Closes the gear case that drives a robot vacuum's side brush, and guides the brush's shaft. Seen from below: x, y from the robot's centre; z down from the motor's mounting face; mm.
1. The case's flange ends at z14. Its outline wraps circles of Ø35.2 at (−96,−103), Ø36 at (−91,−84.5), Ø28.8 at (−97.4,−67) and Ø26.8 at (−82.9,−67), with 7.4 wide ears at the screws.
2. 2.6 mm screws pass through at (−115.5,−80.5),(−70.5,−90),(−68,−53) into chassis posts that end at z16.
3. Two Ø2 gear pins end at z15, at (−91,−84.5) and (−97.4,−67); their gears end at z13.2.
4. The shaft, Ø5.85, runs at (−96,−103) in a sintered bush 6×9×5 that this part holds.
5. The chassis has a Ø13 hole round the shaft; the brush's hub begins at z22.5.
6. Up to 5 N sideways on the bush; hair and damp below.
7. 100,000 yearly.

Five newtons on a 6 × 5 mm bush is under 0.2 MPa, so the lid needs position more than strength. A 2 mm plate of injection-moulded ABS does it. It follows the case's flange, and the three screws clamp lid and case to the chassis together.

The bush sits in a 12.4 mm boss that reaches 5 mm below the plate, through the chassis' hole and 1.5 mm short of the brush. The seat is 0.06 mm tight and straight over its last 2.2 mm. From there it opens slightly toward a chamfer, so the bush starts easily and leaves the core clean. A 6.6 mm hole lets the shaft out, and the ledge round it stops the bush.

Two shallow pads reach to 0.2 mm below the gears and keep them from sliding down their pins. The pins' free ends sit in 2.05 mm holes in these pads.

CAD program (build123d, mm):

```python
"""Brush case lid. ."""

import math
from build123d import *

DRAFT = 1
FINE = 0.6
SCREW, SMALL = 2.6, 2.2  # thread-forming screws
CLEAR = {SCREW: 2.9, SMALL: 2.5}
PIN = 2
TIGHT = 0.06
PINION = (0.5, 12, 0.3)
FIRST, FIRST_PINION = (0.5, 46, -0.3), (0.6, 12, 0.3)
SECOND, SECOND_PINION = (0.6, 50, -0.3), (0.8, 12, 0.3)
BRUSH_GEAR = (0.8, 36, -0.3)
GEAR_TOP = 13.2
CASE_TOP = 14
LID_TOP = 16
PIN_Z = (1, 15)
BRUSH_AT = (-96, 103)
BRUSH_SCREWS = [(-115.5, 80.5), (-70.5, 90), (-68, 53)]


def polar(r, angle, about=(0, 0)):
    return about[0] + r * math.cos(math.radians(angle)), about[1] + r * math.sin(math.radians(angle))


def bearing(a, b):
    return math.degrees(math.atan2(b[1] - a[1], b[0] - a[0]))


def flipped(points):
    return [(x, -y) for x, y in points]


def closed(edges):
    face = Face(Wire(edges))
    return face if face.normal_at().Z > 0 else -face


def disc(d, at=(0, 0)):
    return closed([Edge.make_circle(d / 2, Plane((*at, 0)))])


def wrap(*circles):
    """A band drawn anticlockwise round circles (x, y, r); it passes a negative radius on the other side."""
    pairs = list(zip(circles, circles[1:] + circles[:1]))
    ways = [bearing(a, b) - math.degrees(math.acos((a[2] - b[2]) / math.dist(a[:2], b[:2]))) for a, b in pairs]
    edges = []
    for k, (a, b) in enumerate(pairs):
        turn = (ways[k] - ways[k - 1]) % 360 - 360 * (a[2] < 0)
        if a[2]:
            edges.append(Edge.make_three_point_arc(*(polar(a[2], ways[k - 1] + turn * t, a) for t in (0, 0.5, 1))))
        edges.append(Edge.make_line(polar(a[2], ways[k], a), polar(b[2], ways[k], b)))
    return closed(edges)


def slot(a, b, wide):
    return wrap((*a, wide / 2), (*b, wide / 2))


def block(outline, z0, z1, draft=DRAFT, plane=Plane.XY):
    """The outline at z0, extruded to z1 and narrowing by the draft (widening, if that is negative)."""
    solid = Solid.extrude(Pos(Z=z0) * outline.face(), (0, 0, z1 - z0))
    if draft:
        sides = [face for face in solid.faces() if abs(face.normal_at().Z) < 0.5]
        solid = solid.draft(sides, Plane((0, 0, z0), z_dir=(0, 0, z1 - z0)), draft)
    return plane.location * solid


def blocks(outlines, *sizes):
    return [block(face, *sizes) for outline in (outlines if isinstance(outlines, list) else [outlines]) for face in outline.faces()]


def pad(outlines, z0, z1, draft=DRAFT, plane=Plane.XY):
    add(blocks(outlines, z0, z1, draft, plane))


def pocket(outlines, z0, z1, draft=DRAFT, plane=Plane.XY):
    cut(blocks(outlines, z0, z1, draft, plane))


def cut(solids):
    add(solids, mode=Mode.SUBTRACT)


def discs(d, points):
    return [disc(d, at) for at in points]


def centres(a, b):
    return a[0] * (a[1] + b[1]) / 2


BRUSH_SECOND = polar(centres(SECOND_PINION, BRUSH_GEAR), 285, BRUSH_AT)
BRUSH_FIRST = polar(centres(FIRST_PINION, SECOND), 250, BRUSH_SECOND)
BRUSH_GEARS = [polar(centres(PINION, FIRST), 0, BRUSH_FIRST), BRUSH_FIRST, BRUSH_SECOND, BRUSH_AT]


def bore(d, at, mouth, floor):
    """A press seat: straight for 2.2 at its floor, then with the least draft up to a chamfer."""
    out = math.copysign(1, mouth - floor)
    knee = floor + 2.2 * out
    return [block(disc(d - TIGHT, at), floor, knee, 0), block(disc(d - TIGHT, at), knee, mouth, -FINE), block(disc(d + 0.5, at), mouth, mouth - 0.4 * out, 45)]


def lid_holes(pins, screws, screw):
    add(blocks(discs(4.4, pins), CASE_TOP, GEAR_TOP + 0.2, 0))
    pocket(discs(1.2, pins) + discs(CLEAR[screw], screws), GEAR_TOP, LID_TOP, 0)
    pocket(discs(PIN + 0.05, pins), GEAR_TOP, PIN_Z[1] + 0.1, 0)


def brush_case_plan():
    motor, first, second, shaft = flipped(BRUSH_GEARS)
    return wrap((*shaft, 17.6), (*second, 18), (*motor, 13.4), (*first, 14.4))


def brush_case_flange():
    second = flipped(BRUSH_GEARS)[2]
    return brush_case_plan() + [slot(at, polar(9, bearing(at, second), at), 7.4) for at in flipped(BRUSH_SCREWS)]


gears = flipped(BRUSH_GEARS)
with BuildPart() as part:
    pad(brush_case_flange(), CASE_TOP, LID_TOP)
    pad(disc(12.4, gears[3]), LID_TOP, CASE_TOP + 7)
    lid_holes(gears[1:3], flipped(BRUSH_SCREWS), SCREW)
    cut([*bore(9, gears[3], CASE_TOP, CASE_TOP + 5), block(disc(6.6, gears[3]), CASE_TOP + 5, CASE_TOP + 7, 0)])

result = part.part
```
